Lower shell of a mower's rocking front unit. Datum: x from centre, y from the rear axle (forward negative), z from the ground.

- Pivot: flange against y -297 at z 117, 17 mm spigot, O-ring, four screws on radius 19.5, two 5 mm pins on 19. A 45.9 mm rubber cuff grips round it.
- Caster stems at (±113, -323), in 10 mm bushes seated at z 96 and 130.
- Radars' feet at (0, -357, 132) and (±96, -330, 114), the outer two turned 21° inward; lift sensors at (±96, -323, 121).
- Dock contacts, 6.3 mm wide, at x ±29, y -377, z 65 to 78. Each runs back under its post to a 2.9 mm screw from below at y -366 and a tab at y -357, which goes up into the post with a 7.6 x 2.8 mm receptacle on it.
- Coils, 10 x 14 mm, at (±45, -353), near the ground.
- Board, 106 x 28 mm, at z 111, screws at (±31, -322.5).
- Lid from z 147, screws at (±62, -334) and (±100, -307).
- Kerb: 150 N rearward at z 40 under one stem.
- Mower carried by one wing: 10 N m of roll at the pivot.
- Rain gets in; 8,000 a year.

ASA keeps its strength in sunlight and lets radar through, so the sensors look through closed walls. The wings' front faces are turned 21° to match the outer radars, with a moulded hood round each.

The kerb decides the structure. It bends the pivot's seat with 150 x √(77² + 113²) = 20.5 N m. Walls are 3.2 mm, but 4.4 mm behind that seat, and the keel's rear corners have an 11 mm radius to lead the knock into the back wall. This is the place to test first. Each caster's boss is tied to the walls by three 2 mm ribs.

Two posts with webs behind them hold the contacts at dock height. Two tubes carry the coils down to z 84. Each bore is 10.4 mm at its floor, which leaves a 2 mm wall; at 9.9 mm a 10 mm coil would stick about 4 mm above the floor. Bosses rise to each sensor and to the board.

Since rain gets in, it must get out: a 3 mm hole drains the keel and a groove drains each coil tube. The ribs round each caster's boss dam off two corners of its wing, where water would stand 22 mm deep, so each of these four pockets has its own 3 mm hole through the floor.

Slides form the pivot's seat, the hoods and the ledges over the contacts; the bush seats are reamed.

The model, in FreeCAD:

```python
"""Nose body."""

import math

import FreeCAD as App
import Part
from FreeCAD import Vector

WALL = 2.5
FINE_DRAFT = math.tan(math.radians(0.6))
BIG_CLEAR = 3.9
SMALL_PILOT = 2.3
SMALL_BOSS = 6.4
TOWER_D = 12.6
SEAL_LEAD_ANGLE, SEAL_LEAD_R = 20, 0.3  # lead-in of a seat that squeezes an O-ring onto a shaft, and its rounded edges, ISO 3601-2
BUSH_D = 10
PIVOT_Z = 117
NOSE_SEAT_Y = -297
NECK_R = 23.5
NECK_BOLT_R = 19.5
PIVOT_D = 17
PIVOT_SEAL_SEAT = (PIVOT_D + 2.4, 2, 0.9)  # diameter, depth, length of the lead-in
PIVOT_PIN_D = 5
PIVOT_PINS = [(0, 19), (0, -19)]
NOSE_BACK = [(134, -287, 3), (48, -301, 100), (0, -312, 95)]
NOSE_LID = [(60, -382, 330), (119, -365, 4), (131, -345, 60), *NOSE_BACK]
NOSE_CROWN = [(0, -388, 200), (36, -385, 8), (49, -301.5, 3), (0, -312.5, 95)]
NOSE_SEAM_Z = 147
NOSE_FLOOR_Z, NOSE_KEEL_Z, NOSE_PROW_Z, NOSE_WALL = 104, 90, 126, 3.2
WING_IN, WING_OUT = (69, -346), (117, -364)  # the face that the side radar looks through
NOSE_UPPER = [(*WING_IN, 4), (*WING_OUT, 4), (130, -345, 50), (133, -288, 4), (48, -302, 100), (0, -313, 95)]
NOSE_LOWER = [(69, -345, 4), (112, -361.1, 4), (126, -343, 45), (131, -289.5, 4), (48, -303, 100), (0, -314, 95)]
NOSE_PROW = [(0, -382, 200), (39, -379.5, 4), (71, -342, 0), (71, -330, 0)]
NOSE_KEEL = [(40, -336, 8), (40, -304.85, 11), (0, -314, 95)]  # its wide rear corners lead a knock into the back wall
NOSE_PAD = 1.2  # the back wall is thicker by this behind the pivot's seat
HOOD_REACH, HOOD_Z, HOOD_IN, HOOD_OUT = 11, (104.3, 145.5), 22, (18.5, 23.5)  # HOOD_OUT: at its foot and its top
POST_X, POST_Z, POST_FRONT = 29, 65, -377
POST = [(4.5, POST_FRONT, 1.5), (7.5, -366, 20), (7, -349, 5)]
COIL_TUBE, COIL_TUBE_Z = (45, -353), 82
COIL_DRAIN = (COIL_TUBE[0], COIL_TUBE[1] - 4.5)  # a groove that drains the tube
CONTACT_W, CONTACT_T, CONTACT_H, CONTACT_R = 6.3, 0.8, 13, 4  # the inner end is a 6.3 x 0.8 tab, DIN 46244
CONTACT_LEDGE, CONTACT_LEDGE_Z = (1.6, 2), POST_Z + CONTACT_H + 0.2  # over each contact: reach, height
CONTACT_SCREW_Y = -366
CONTACT_TAB_Y = -357
CONTACT_SLOT = (8.2, 3.6)
NOSE_SCREWS, NOSE_SEAT_Z = [(62, -334), (100, -307)], 143
NOSE_BOARD_Z = 111
NOSE_BOARD_SCREW = (31, -322.5)
RADAR_SCREWS = 10
WING_RADAR, MID_RADAR = (6, 24, 114), (0, -357, 132)  # WING_RADAR: inward, behind the face, z
LIFT_SENSOR = (96, -323, 121)
NOSE_DRAIN, STEM_RIBS = (0, -326), [(113, -290), (131, -323), (122, -353)]  # STEM_RIBS: their far ends
WING_DRAINS = [(120, -308), (120.5, -331)]  # in the pockets that the stem's ribs close off
STEM_X = 113
STEM_Y = -323
STEM_BOSS_Z = (96, 130)
UP = Vector(0, 0, 1)


def both(rows):
    """Rows for the +x side, followed by their mirror images."""
    return [*rows, *((-x, *rest) for x, *rest in reversed(rows) if x)]


def spread(shape, points):
    """Copies of a shape, moved to each of the points."""
    return [shape.translated(Vector(*point)) for point in points]


def outline(corners):
    """A closed wire through (point, radius) corners, which are rounded where the radius is not 0."""
    arcs = []
    for (before, _), (point, r), (after, _) in zip(corners[-1:] + corners[:-1], corners, corners[1:] + corners[:1]):
        into, out = (point - before).normalize(), (after - point).normalize()
        half_turn = into.getAngle(out) / 2
        reach = r * math.tan(half_turn)
        middle = point + (out - into).normalize() * (r / math.cos(half_turn) - r)
        arcs.append((point - into * reach, middle, point + out * reach, r))
    edges = []
    for (start, middle, end, r), following in zip(arcs, arcs[1:] + arcs[:1]):
        if r:
            edges.append(Part.Arc(start, middle, end).toShape())
        edges.append(Part.LineSegment(end, following[0]).toShape())
    return Part.Wire(edges)


def plan(half, z=0, inset=0):
    """The symmetric outline at height z, moved in by inset, with its corners rounded."""
    rows, corners = both(half), []
    for before, (x, y, r), after in zip(rows[-1:] + rows[:-1], rows, rows[1:] + rows[:1]):
        into = Vector(x - before[0], y - before[1], 0).normalize()
        out = Vector(after[0] - x, after[1] - y, 0).normalize()
        turn = into.cross(out).z
        point = Vector(x, y, z) + UP.cross(into + out) * (inset / (1 + into.dot(out)))
        corners.append((point, max(r - inset * math.copysign(1, turn), 0.6) if r else 0))
    return outline(corners)


def drafted(half, z0, z1, inset0=0, inset1=0):
    """A prism on an outline whose walls lean from one inset to another."""
    return Part.makeLoft([plan(half, z0, inset0), plan(half, z1, inset1)], True, True)


def slab(reach, *profile):
    """A prism that goes reach each way along x, from its (y, z) points."""
    points = [Vector(-reach, y, z) for y, z in profile]
    return Part.Face(Part.makePolygon(points + points[:1])).extrude(Vector(2 * reach, 0, 0))


def peg(d, tip, root, draft=FINE_DRAFT):
    """A boss or core pin of diameter d at its tip, which grows toward its root."""
    height = abs(root - tip)
    radii = (d / 2, d / 2 + height * draft)
    low, high = radii if tip < root else radii[::-1]
    return Part.makeCone(low, high, height, Vector(0, 0, min(tip, root)))


def rod(d, z0, z1):
    return Part.makeCylinder(d / 2, z1 - z0, Vector(0, 0, z0))


def rib(start, end, root, tip, thick=1.5):
    """A drafted rib between two points of the plan."""
    start, end = Vector(*start), Vector(*end)
    way, middle = end - start, (start + end) * 0.5
    along = Vector(way).normalize()
    across = UP.cross(along)
    wires = []
    for z, grow in ((tip, 0), (root, 2 * abs(tip - root) * FINE_DRAFT)):
        centre = middle + UP * z
        a, b = along * ((way.Length + grow) / 2), across * ((thick + grow) / 2)
        wires.append(Part.makePolygon([centre - a - b, centre + a - b, centre + a + b, centre - a + b, centre - a - b]))
    return Part.makeLoft(wires, True, True)


def seal_seat(d, deep, lead):
    """An O-ring's seat that goes down from z = 0, with a lead-in at its mouth."""
    mouth = d / 2 + lead * math.tan(math.radians(SEAL_LEAD_ANGLE))
    rim = mouth + SEAL_LEAD_R
    section = outline([
        (Vector(0, 0, -deep), 0),
        (Vector(d / 2, 0, -deep), 0),
        (Vector(d / 2, 0, -lead), SEAL_LEAD_R),
        (Vector(mouth, 0, 0), SEAL_LEAD_R),
        (Vector(rim, 0, 0), 0),
        (Vector(rim, 0, 1), 0),
        (Vector(0, 0, 1), 0),
    ])
    return Part.Face(section).revolve(Vector(0, 0, 0), UP, 360)


def square(radius):
    """Four points on a bolt circle, on its diagonals."""
    return [(radius * math.cos(a), radius * math.sin(a)) for a in (math.radians(45 + 90 * k) for k in range(4))]


PIVOT_PLACE = App.Placement(Vector(0, NOSE_SEAT_Y, PIVOT_Z), App.Rotation(Vector(1, 0, 0), -90))


def on_pivot(*shapes):
    """Shapes moved to the pivot's seat, with their z axis toward the back."""
    return [shape.transformed(PIVOT_PLACE.toMatrix()) for shape in shapes]


def screw_tower(floor, top, wall=0):
    """A tower that leads a screw up from below; with a wall, its bore."""
    return peg(TOWER_D - 1.6 * wall, top - wall, floor + (-1 if wall else 1))


def boot_seat(depth, pilot):
    """The ring under a cuff of the boot, with four screw bosses; its face lies on z = 0."""
    collar = peg(2 * NECK_R, 0, -depth).cut(peg(2 * (NECK_R - WALL) - 0.4, -depth, 0))
    collar = collar.fuse(spread(peg(SMALL_BOSS, 0, -depth), square(NECK_BOLT_R)))
    return collar.cut(spread(peg(SMALL_PILOT - 0.1, -pilot, 0), square(NECK_BOLT_R)))


def wing_plane(side):
    """The face of a wing that its radar looks through: x along it, y up, z outward."""
    inner, outer = Vector(side * WING_IN[0], WING_IN[1], 0), Vector(side * WING_OUT[0], WING_OUT[1], 0)
    along = (outer - inner).normalize() * side
    return App.Placement((inner + outer) * 0.5, App.Rotation(along, UP, along.cross(UP)))


def radar_places():
    """Each radar's foot: the middle one, then those in the wings."""
    places, (inward, behind, z) = [App.Placement(Vector(*MID_RADAR), App.Rotation())], WING_RADAR
    for side in (1, -1):
        wing = wing_plane(side)
        places.append(App.Placement(wing.multVec(Vector(-side * inward, z, -behind)), wing.Rotation))
    return places


def nose_screw_bosses():
    """Tops of the bosses for the radars, the lift sensors and the board."""
    radars = [tuple(place.multVec(Vector(x, 0, 0))) for place in radar_places() for x in (-RADAR_SCREWS, RADAR_SCREWS)]
    return radars + both([LIFT_SENSOR]) + both([(*NOSE_BOARD_SCREW, NOSE_BOARD_Z)])


def post_body(wall):
    post = drafted(POST, POST_Z + wall, NOSE_PROW_Z + 6, wall, wall - 0.7)
    # the toe that the contact wraps round
    front, low = POST_FRONT + wall - 0.1, POST_Z + wall - 0.1
    toe = Part.Face(outline([
        (Vector(-10, front, low), CONTACT_R + 0.8),
        (Vector(-10, front + 40.2, low), 0),
        (Vector(-10, front + 40.2, low + 100.2), 0),
        (Vector(-10, front, low + 100.2), 0),
    ])).extrude(Vector(20, 0, 0))
    toe = toe.fuse(Part.makeBox(20, 20, 100, Vector(-10, POST_FRONT - 10, POST_Z + wall + CONTACT_R)))
    return post.common(toe)


def post_web():
    """The web behind a post."""
    front, rear, top = POST[-1][1] - 2, -333, NOSE_FLOOR_Z + 7
    web = rib((0, front), (0, rear), top, POST_Z, 2)
    return web.common(slab(5, (front, POST_Z + 3), (rear - 4, NOSE_KEEL_Z - 4), (rear, top), (front, top)))


def padded(half):
    """An outline of the nose with the middle of its back moved forward."""
    return [*half[:-2], *((x, y - NOSE_PAD, r) for x, y, r in half[-2:])]


def nose_body_solid(wall=0):
    """The nose's lower shell: outer body, or with a wall the room inside."""
    top = NOSE_SEAM_Z + (5 if wall else 0)
    lower, upper, keel = (padded(half) if wall else half for half in (NOSE_LOWER, NOSE_UPPER, NOSE_KEEL))
    prow = drafted(NOSE_PROW, NOSE_FLOOR_Z, top, wall + 0.8, wall)
    prow = prow.cut(slab(
        100,
        (-390, 100),
        (-390, NOSE_PROW_Z + wall),
        (-372 + wall / 2, NOSE_PROW_Z + wall),
        (-346 + wall / 2, NOSE_FLOOR_Z + 1 + wall),
        (-320, NOSE_FLOOR_Z + 1 + wall),
        (-320, 100),
    ))
    body = Part.makeLoft([plan(lower, NOSE_FLOOR_Z + wall, wall), plan(upper, top, wall)], True, True)
    body = body.fuse(prow)
    body = body.fuse(drafted(keel, NOSE_KEEL_Z + wall, NOSE_FLOOR_Z + wall + 0.5, wall + 0.6, wall + 0.3))
    body = body.fuse(spread(post_body(wall * 0.75), both([(POST_X, 0)])))
    tube = peg(14.4 - 1.25 * wall, COIL_TUBE_Z + wall * 0.7, NOSE_PROW_Z)  # the bore clears a 10 mm coil down to its floor
    return body.fuse(spread(tube, both([COIL_TUBE])))


def hood_section(side, ahead, inset):
    """A hood's outline, so far ahead of the wing's face and moved in by inset."""
    low, high = HOOD_Z[0] + inset, HOOD_Z[1] - inset
    corners = ((inset - HOOD_IN, low), (HOOD_OUT[0] - inset, low), (HOOD_OUT[1] - inset, high), (inset - HOOD_IN, high))
    place = wing_plane(side)
    return outline([(place.multVec(Vector(side * u, z, 0)) - Vector(0, ahead, 0), 3.5) for u, z in corners])


def wing_hood(side):
    """The frame round a radar window, which leans forward toward its foot."""
    lean = math.degrees(math.atan2(HOOD_REACH - 1, HOOD_Z[1] - HOOD_Z[0]))
    # its sides run along y, as the mould's slide does
    hood = Part.makeLoft([hood_section(side, -2, 0), hood_section(side, HOOD_REACH + 2, 0.3)], True, True)
    hood = hood.cut(Part.makeLoft([hood_section(side, -2, 3), hood_section(side, HOOD_REACH + 2, 2.7)], True, True))
    front = wing_plane(side) * App.Placement(Vector(0, HOOD_Z[1], 1), App.Rotation(Vector(1, 0, 0), -lean))
    return hood.cut(Part.makeBox(200, 200, 50, Vector(-100, -100, 0)).transformed(front.toMatrix()))


floor = NOSE_FLOOR_Z + 1
room = nose_body_solid(NOSE_WALL)
for side in (1, -1):  # ribs that tie each caster's boss to the walls
    room = room.cut([rib((side * STEM_X, STEM_Y), (side * x, y), floor, STEM_BOSS_Z[1] - 1, 2) for x, y in STEM_RIBS])
for x, y, top in nose_screw_bosses():
    room = room.cut(peg(SMALL_BOSS, top, NOSE_KEEL_Z).translated(Vector(x, y, 0)))

nose = nose_body_solid()
nose = nose.fuse([drafted(half, NOSE_SEAM_Z, NOSE_SEAM_Z + WALL, WALL + 0.2, WALL + 0.2) for half in (NOSE_LID, NOSE_CROWN)])  # close the lid's overhang
nose = nose.fuse([wing_hood(side) for side in (1, -1)])
nose = nose.fuse(on_pivot(boot_seat(15.5, 13.5)))
nose = nose.fuse(on_pivot(peg(PIVOT_D + 7, 0, -15.5)))
nose = nose.fuse(on_pivot(*spread(peg(PIVOT_PIN_D + 3.4, 0, -15.5), PIVOT_PINS)))
nose = nose.cut(on_pivot(*spread(peg(PIVOT_PIN_D - 0.1, -13.5, 0), PIVOT_PINS)))
nose = nose.fuse(spread(post_web(), both([(POST_X, 0)])))
ledge = Part.makeBox(CONTACT_W, 2 * CONTACT_LEDGE[0], CONTACT_LEDGE[1], Vector(-CONTACT_W / 2, POST_FRONT - CONTACT_LEDGE[0], CONTACT_LEDGE_Z))
nose = nose.fuse(spread(ledge, both([(POST_X, 0)])))
nose = nose.cut(room)
nose = nose.cut(on_pivot(peg(PIVOT_D + 0.1, -20, 0)))
nose = nose.cut(on_pivot(seal_seat(*PIVOT_SEAL_SEAT)))
nose = nose.cut(spread(rod(3, NOSE_KEEL_Z, NOSE_KEEL_Z + NOSE_WALL), [NOSE_DRAIN]))
nose = nose.cut(spread(rod(3, NOSE_FLOOR_Z, NOSE_FLOOR_Z + NOSE_WALL), both(WING_DRAINS)))
nose = nose.cut(spread(peg(2.4, COIL_TUBE_Z, NOSE_PROW_Z), both([COIL_DRAIN])))

stems = both([(STEM_X, STEM_Y)])
for end in STEM_BOSS_Z:
    nose = nose.fuse(spread(peg(14.6, end, floor), stems))
nose = nose.cut(spread(rod(BUSH_D, *STEM_BOSS_Z), stems))
nose = nose.fuse(spread(screw_tower(NOSE_FLOOR_Z, NOSE_SEAT_Z), both(NOSE_SCREWS)))
nose = nose.cut(spread(screw_tower(NOSE_FLOOR_Z, NOSE_SEAT_Z, WALL), both(NOSE_SCREWS)))
nose = nose.cut(spread(rod(BIG_CLEAR, NOSE_SEAT_Z - WALL, NOSE_SEAT_Z), both(NOSE_SCREWS)))
for x, y, top in nose_screw_bosses():
    tip = max(top - 13.5, NOSE_FLOOR_Z + 2 if abs(x) > NOSE_KEEL[0][0] else 0)
    nose = nose.cut(peg(SMALL_PILOT - 0.1, tip, top).translated(Vector(x, y, 0)))
contact_screws = both([(POST_X, CONTACT_SCREW_Y)])
nose = nose.fuse(spread(peg(SMALL_BOSS, POST_Z + 11.5, POST_Z + 1), contact_screws))
nose = nose.cut(spread(peg(SMALL_PILOT, POST_Z + 9.5, POST_Z), contact_screws))
slot = Part.makeBox(*CONTACT_SLOT, 6, Vector(-CONTACT_SLOT[0] / 2, -CONTACT_SLOT[1] / 2, -3))
nose = nose.cut(spread(slot, both([(POST_X, CONTACT_TAB_Y + CONTACT_T / 2, POST_Z)])))

result = nose.removeSplitter()
Part.show(result)
```
